Rear end bell of a joint motor; the driver board sits behind it. Depths run rearward from the housing's rear face. Angles run anticlockwise from the right, seen from the output side, in front.

1. Housing: 115 mm bore, 5.5 mm deep; twelve radial M2.5 screws at -3.2 mm, every 30° from 22°. A 2 mm dowel at radius 56.2 mm, 130°, reaches -3.5 mm.
2. Windings end at -2.8 mm, the rotor's web at -1.2 mm; its centre, up to 36 mm across, turns to 2.8 mm.
3. Rotor bearing 20 × 27 × 4 at 3.8 mm, in line with another 11.2 mm ahead; a wave spring behind it needs 0.6 mm.
4. A sensor disc turns from 9.8 mm.
5. Board: four M2.5 posts at radius 42 mm, 30°, 120°, 180° and 300°, seated at 7.5 mm. Its capacitors need depth.
6. Three 4 mm leads rise at radius 45 mm, 49°, 229° and 319°, to terminals at 0°, 90° and 270°, screwed from the side. A 2 mm thermistor on the windings, at the same radius and 221°, reaches 0.2 mm, and its lead rises there.
7. Rear cover: 94 mm bore from 2.5 mm; six M2.5 screws at radius 55.5 mm, every 60° from 37°. An O-ring in its face, 102 mm bore and 1.5 mm cord, seals on the end bell at 2.5 mm.
8. 500 a year.

Its first duty is to line up the rotor's bearings, which stand only 11.2 mm apart. I turn it from 6061-T6 with a spigot of 114.99 mm, 0.01 mm under the housing's bore, and a bearing seat of 27.01 mm. The seat runs on 0.6 mm for the spring, against a shoulder of 25 mm bore.

The board's parts and the posts compete for the same depth. So the body is 7.8 mm thick at the posts, where M2.5 threads need it, and is milled out between them to a 1.5 mm floor. Three windows, 32° wide, let the leads through on their way to the terminals. A notch 2.5 mm deep beside each terminal clears a straight driver from the side.

A slot 2.1 mm wide drops over the dowel, so the windows can only land over their leads. The spigot wall is 3.7 mm, enough to tap for the radial screws. The cover is anodised black, with the spigot and the bearing seat masked: a 10 µm film adds about 5 µm to each face, which would take up the 0.01 mm of play in both.

The model, in CadQuery:

```python
"""Motor cover.

Stations run rearward from the joint's front face; the housing's rear face, from which the depths are given, is at 53.
In the solid, z = 0 is the spigot's front end, 5.3 mm ahead of that face, and z runs forward.
"""

from math import cos, radians, sin, tan
import cadquery as cq


def polar(radius, angle):
    return (radius * cos(radians(angle)), radius * sin(radians(angle)))


def circle(radius, count, first=0):
    return [polar(radius, first + 360 / count * k) for k in range(count)]


EDGE = 0.3
SEAT_PLAY = 0.01
COVER_PLAY = 0.09
SPIGOT_PLAY = 0.01  # of the motor cover, which lines up the rotor's bearings; as cut, before the bonded stator opens the housing's bore
DRILL_POINT = 118
PITCH = {2: 0.4, 2.5: 0.45, 3: 0.5, 4: 0.7, 5: 0.8}
COVER_D = 119.5
SIDE_SCREWS = 12
SIDE_SCREW_AT = 172
SIDE_THREAD = 2.5
DOME_BORE = 94
HOUSING_REAR = 53
SIDE_SCREW_STATION = 49.8
COVER_SEAM = 55.5
STACK_REAR = 47.5
SHAFT_FLANGE = 55.8
SPRING_REAR = 61.4
COVER_FLOOR, BAY_FLOOR, NOTCH_FLOOR, COVER_LAND, COVER_BOSS = 52.7, 54.2, 58, 60.5, 62.3
B6704 = (20, 27, 4)
LIP_BORE = 25  # of the shoulder behind the wave spring
BOSS_D = 31
KEY_R = 56.2
KEY_AT = 130
KEY_D = 2
KEY_SLOT = (8, KEY_D + 0.1, 2.2)
SPIGOT_D, SPIGOT_BORE = 115, 107.6
BAY_IN, BAY_STEP, BAY_OUT, BAY_CORNER, POST_SPAN = 20.5, 38.5, 45, 3.5, 10  # the motor cover's room for the capacitors, between the posts' bosses
WINDOW_IN, WINDOW_OUT, WINDOW_AT, WINDOW_SPAN = 38, 49.5, -38, 32  # one for each phase lead; angles from its terminal
NOTCH_AT, NOTCH_SPAN = -10, 40  # the way to each terminal's screw
POST_R = 42
POST_ANGLES = (30, 120, 180, 300)
PHASE_ANGLES = (0, 90, 270)  # of the terminals
COVER_SCREWS = circle(55.5, 6, SIDE_SCREW_AT - 180 / SIDE_SCREWS)  # outside the O-ring, between the side screws
POSTS = [polar(POST_R, angle) for angle in POST_ANGLES]
SIDE_ANGLES = [SIDE_SCREW_AT + 360 / SIDE_SCREWS * k for k in range(SIDE_SCREWS)]
BAYS = [(start + POST_SPAN / 2, end - POST_SPAN / 2) for start, end in zip(POST_ANGLES, POST_ANGLES[1:] + (POST_ANGLES[0] + 360,))]

FRONT = STACK_REAR + 0.2
OUTSIDE = [(SPIGOT_D - SPIGOT_PLAY, HOUSING_REAR), (COVER_D, COVER_SEAM), (DOME_BORE - COVER_PLAY, COVER_LAND), (BOSS_D, COVER_BOSS)]
INSIDE = [(SPIGOT_BORE, COVER_FLOOR), (38, SHAFT_FLANGE + 0.7), (B6704[1] + SEAT_PLAY, SPRING_REAR), (LIP_BORE, COVER_BOSS)]


def contour(steps, side):
    """(radius, z) along the outside (side 1) or the inside (side -1), front to rear, with the standing edges chamfered."""
    points, start = [], FRONT
    for k, (d, end) in enumerate(steps):
        for station, neighbour, way in ((start, k - 1, 1), (end, k + 1, -1)):
            rise = side * (d - steps[neighbour][0]) / 2 if 0 <= neighbour < len(steps) else 1
            size = min(EDGE, round(rise / 4, 1), round((end - start) / 3, 1))
            z = FRONT - station
            points += [(d / 2 - side * size, z), (d / 2, z - way * size)][::way] if size > 0 else [(d / 2, z)]
        start = end
    return list(dict.fromkeys((round(r, 6), round(z, 6)) for r, z in points))


def turn(points):
    return cq.Workplane("XZ").polyline(points).close().revolve(360, (0, 0, 0), (0, 1, 0))


def tapped(thread, depth):
    """What one tapped hole takes away, from z = 0 upward."""
    pitch = PITCH[thread]
    mouth, drill = (thread + 0.4) / 2, (thread - pitch) / 2
    bottom = depth + 1.6 * pitch
    return turn([
        (0, 0),
        (mouth, 0),
        (thread / 2, mouth - thread / 2),
        (thread / 2, depth),
        (drill, depth),
        (drill, bottom),
        (0, bottom + drill / tan(radians(DRILL_POINT / 2))),
    ])


land = FRONT - COVER_LAND


def sector(inner, outer, span, at, floor):
    """Pocket from the land to the floor's station: part of a ring, centred on the angle."""
    return (
        cq.Workplane("XY", origin=(0, 0, land))
        .moveTo(*polar(inner, -span / 2))
        .threePointArc((inner, 0), polar(inner, span / 2))
        .lineTo(*polar(outer, span / 2))
        .threePointArc((outer, 0), polar(outer, -span / 2))
        .close()
        .extrude(COVER_LAND - floor)
        .edges("|Z")
        .fillet(BAY_CORNER)
        .rotate((0, 0, 0), (0, 0, 1), at)
    )


def cover_bay(start, end):
    return sector(BAY_STEP - 2 * BAY_CORNER, BAY_OUT, end - start, (start + end) / 2, BAY_FLOOR)


def lead_window(angle):
    return sector(WINDOW_IN, WINDOW_OUT, WINDOW_SPAN, angle + WINDOW_AT, FRONT)


def screw_notch(angle):
    return sector(BAY_OUT - BAY_CORNER - 1, DOME_BORE / 2 + BAY_CORNER + 1, NOTCH_SPAN, angle + NOTCH_AT, NOTCH_FLOOR)


cover = turn(contour(OUTSIDE, 1) + contour(INSIDE, -1)[::-1])

cover = cover.cut(cq.Workplane("XY", origin=(0, 0, land)).circle(BAY_STEP).circle(BAY_IN).extrude(COVER_LAND - BAY_FLOOR))
for start, end in BAYS:
    cover = cover.cut(cover_bay(start, end))
for angle in PHASE_ANGLES:
    cover = cover.cut(lead_window(angle)).cut(screw_notch(angle))

key_slot = (
    cq.Workplane("XY")
    .box(*KEY_SLOT)
    .translate((KEY_R, 0, -KEY_SLOT[2] / 2))
    .rotate((0, 0, 0), (0, 0, 1), KEY_AT)
)
cover = cover.cut(key_slot)

# rear cover screws, board posts
for places, station, depth in ((COVER_SCREWS, COVER_SEAM, 4.2), (POSTS, COVER_LAND, 5.5)):
    hole = tapped(2.5, depth)
    for x, y in places:
        cover = cover.cut(hole.translate((x, y, FRONT - station)))

side_hole = (
    cq.Workplane("YZ", origin=(SPIGOT_D / 2, 0, FRONT - SIDE_SCREW_STATION))
    .circle(SIDE_THREAD / 2)
    .extrude(-4.5)
)
for angle in SIDE_ANGLES:
    cover = cover.cut(side_hole.rotate((0, 0, 0), (0, 0, 1), angle))

result = cover
```
